The tiller head of a ride-on truck has a flat plastic face toward the driver, whose body may be pressed against it. A cover should make that face rounded and give it a colour of its own.

Heights are from the lower end of the head, widths from its middle.

- Face: flat, 76 mm wide and 232 high, with a 3 mm wall.
- Holes of 4.4 mm at ±24 mm, heights 87 and 147. They can be reached from inside before the head is closed, with tapping screws 4.2 × 16.
- A horn key moves above the cover; its lower edge is at 174.5.
- No screw may show toward the driver.
- Pushes of up to 400 N, spread by a body or hand.
- 200 a year, indoors, wiped with mild cleaners.

The cover is a shallow ABS dish with 3 mm walls, injection moulded because it needs screw bosses inside and a clean surface outside. It draws straight off the face, with 1.1 degrees of draft on its sides.

It covers the face's full 76 mm width and ends at height 170, 4.5 mm below the horn key. At the bottom it runs 8 mm past the head. Its front curves gently from bottom to top and stands about 22 mm proud at its highest. Across the width it stays straight. All outer edges of its front have a 3 mm radius: square ones would be sharp against a driver's body, and the face would not be rounded as asked. This radius still leaves 3 mm of wall at the corners. The rim rests on the head along its sides and top, and a push goes straight into it. The bottom edge hangs free, with a 5 mm slot between it and the head.

Four 8 mm bosses reach back to the face, over the holes. Their 3.4 mm cores are blind and stop at the outer wall, so the screws come from inside and none shows. The screws reach 13 mm past the head's wall; even the shorter bosses, at height 147, are about 15 mm deep.

The model, in FreeCAD:

```python
"""Head front. z is the height above the floor: the head's lower end is at z = 1238. Its face is at x = 31, and x points to the driver."""

import math
import FreeCAD as App
import Part
from FreeCAD import Vector

HALF_W = 400
SKIN = 3
DRAFT = 1.1
CORE_SLOPE = 0.01
HEAD_HALF_W, HEAD_FACE, HEAD_LOW = 38, 31, 1238
COVER_SCREWS = ((24, 1325), (24, 1385))
TAPPING_HOLE = 3.4
X = Vector(1, 0, 0)
SIDES = (-1, 1)  # near, far


def rounded_path(corners):
    """Lines through the corners (point, radius), joined by arcs."""
    runs = []
    for k, (here, r) in enumerate(corners):
        if not r:
            runs.append((here, None, here))
            continue
        back = (corners[k - 1][0] - here).normalize()
        on = (corners[(k + 1) % len(corners)][0] - here).normalize()
        half = back.getAngle(on) / 2
        middle = here + (back + on).normalize() * (r / math.sin(half) - r)
        runs.append((here + back * (r / math.tan(half)), middle, here + on * (r / math.tan(half))))
    edges = []
    for k, (start, middle, end) in enumerate(runs):
        if middle is not None:
            edges.append(Part.Arc(start, middle, end).toShape())
        following = runs[(k + 1) % len(runs)][0]
        if (following - end).Length > 1e-6:
            edges.append(Part.makeLine(end, following))
    return Part.Wire(edges)


def rect(x, y0, y1, z0, z1, r):
    """A rounded rectangle across the x axis."""
    return rounded_path([(Vector(x, y, z), r) for y, z in ((y0, z0), (y1, z0), (y1, z1), (y0, z1))])


def beside(points, by):
    """The points of an open line in the xz plane, moved to its left."""
    lefts = [Vector(0, -1, 0).cross((b - a).normalize()) for a, b in zip(points, points[1:])]
    pairs = zip(lefts[:1] + lefts, lefts + lefts[-1:])
    return [p + (a + b) * (by / (1 + a.dot(b))) for p, (a, b) in zip(points, pairs)]


def domed(plan, crown, wall):
    """A drafted cap on the head's face: plan (y0, y1, z0, z1), and its crown as a side view (x, z, radius), anticlockwise."""
    y0, y1, z0, z1 = plan
    depth = 40
    sections = []
    for d in (0, depth):
        inset = d * math.tan(math.radians(DRAFT))
        w = wall + inset
        sections.append(rect(HEAD_FACE + d, y0 + w, y1 - w, z0 + w, z1 - w, 5 - w))
    cap = Part.makeLoft(sections, True, True)

    points = beside([Vector(x, 0, z) for x, z, r in crown], wall)
    line = [(p + Vector(0, -HALF_W, 0), r and r - wall) for p, (x, z, r) in zip(points, crown)]
    return cap.common(Part.Face(rounded_path(line)).extrude(Vector(0, 2 * HALF_W, 0)))


def cover_body(wall):
    crown = [(20, 1190, 0), (36, 1210, 0), (55, 1320, 300), (44, 1440, 0), (20, 1450, 0)]
    return domed((-HEAD_HALF_W, HEAD_HALF_W, HEAD_LOW - 8, 1408), crown, wall)


def post(d, spot, depth, widens=1):
    """A moulded boss or core, d across at the head's face, that widens or narrows along x."""
    return Part.makeCone(d / 2, d / 2 + widens * CORE_SLOPE * depth, depth, spot, X)


outside, inside = cover_body(0), cover_body(SKIN)
spots = [Vector(HEAD_FACE, s * y, z) for y, z in COVER_SCREWS for s in SIDES]

# The front's outline, without the seams that cross it
front = [
    e for e in outside.Edges
    if min(v.X for v in e.Vertexes) > HEAD_FACE + 1
    and (abs(e.CenterOfMass.y) > HEAD_HALF_W - 5 or not HEAD_LOW < e.CenterOfMass.z < 1400)
]
outside = outside.makeFillet(SKIN, front)  # no sharp edge toward the driver; the corners keep their full wall

# The hollow leaves the screw bosses standing; their holes end at the wall
bosses = [post(8, p, 30).cut(post(TAPPING_HOLE, p, 30, -1)) for p in spots]
hollow = inside.cut(bosses)
cover = outside.cut(hollow)

result = cover
Part.show(result)
```
